- Ties the two front legs of a washing drone together and carries the front of its spray lance.
- The legs are 28 mm tubes, splayed 12.5°, with their axes 430 mm apart at this height. A tee on each leg has a 20 mm bore for the bar. One M4 screw goes aft through tee and bar, 159 mm from the aircraft's middle.
- The lance's clamp, also bored 20 mm, grips the bar at the middle.
- Worst load: about 150 N downward at the clamp, from hose, lance and a tug on the hose.
- Wet, knocked about in vans. 200 a year.

Tees and clamp ask for a plain round bar of 20 mm, so stock tube is enough. Taken as supported only at its ends, the bar sees 150 N × 394 mm / 4 = 15 N m. With a 1.5 mm wall that is 40 MPa, far below the yield of 6061-T6. A solid bar would weigh over three times as much for strength that nobody needs.

It is sawn to 394 mm, which ends it 18 mm short of each leg's axis so that it doesn't touch the splayed tube. Two 4.2 mm cross holes, 318 mm apart, take the M4 screws, which stop the bar turning or sliding in its tees. Anodising protects it from the wash water.

CAD program (build123d, mm):

```python
"""Front crossbar, in its own axes: x along the bar from its middle, z along the tee screws, not up."""

from functools import cache
from math import cos, radians, sin
from build123d import *

frame_height, frame_pitch = 530, 12
rail_h = 55
rail_top = rail_h / 2
corner_y = 308
leg_x = 168
leg_splay = 12.5
leg_knee, leg_rake, tee_along = {-1: 62, 1: 75}, {-1: 8, 1: 31.5}, {-1: 217, 1: 148}  # front, rear
crossbar_d, crossbar_wall, crossbar_gap = 20, 1.5, 18
tee_screws = [(26.5, 21), (17, -25), (56, 0)]
sides = (-1, 1)
Z = Vector(0, 0, 1)
cut = Mode.SUBTRACT


def rod(start, end, d):
    start, end = Vector(start), Vector(end)
    return Solid.make_cylinder(d / 2, (end - start).length, Plane(start, z_dir=end - start))


def spot(place, *point):
    return (place * Pos(*point)).position


def heading(place, way=Z):
    return spot(place, *way) - place.position


FRAME = Pos(0, 0, frame_height) * Rot(-frame_pitch, 0, 0)


def leg_top(end):
    """The knee under a corner, and the way the leg runs on from it; left side. end: -1 front, 1 rear."""
    lean = cos(radians(leg_splay))
    way = Vector(sin(radians(leg_splay)), end * lean * sin(radians(leg_rake[end])), -lean * cos(radians(leg_rake[end])))
    return spot(FRAME, leg_x, end * corner_y, -rail_top - leg_knee[end]), heading(FRAME, way)


def tee_centre(end):
    knee, way = leg_top(end)
    return knee + way * tee_along[end]


def crossbar_half(end):
    return tee_centre(end).X - crossbar_gap


def crossbar_hole(end):
    return tee_centre(end).X - tee_screws[2][0]


@cache
def make_crossbar(end):
    half, hole = crossbar_half(end), crossbar_hole(end)
    with BuildPart() as bar:
        add(rod((-half, 0, 0), (half, 0, 0), crossbar_d))
        add([rod((-half, 0, 0), (half, 0, 0), crossbar_d - 2 * crossbar_wall), *[rod((s * hole, 0, -20), (s * hole, 0, 20), 4.2) for s in sides]], mode=cut)
    return bar.part


result = make_crossbar(-1)
```
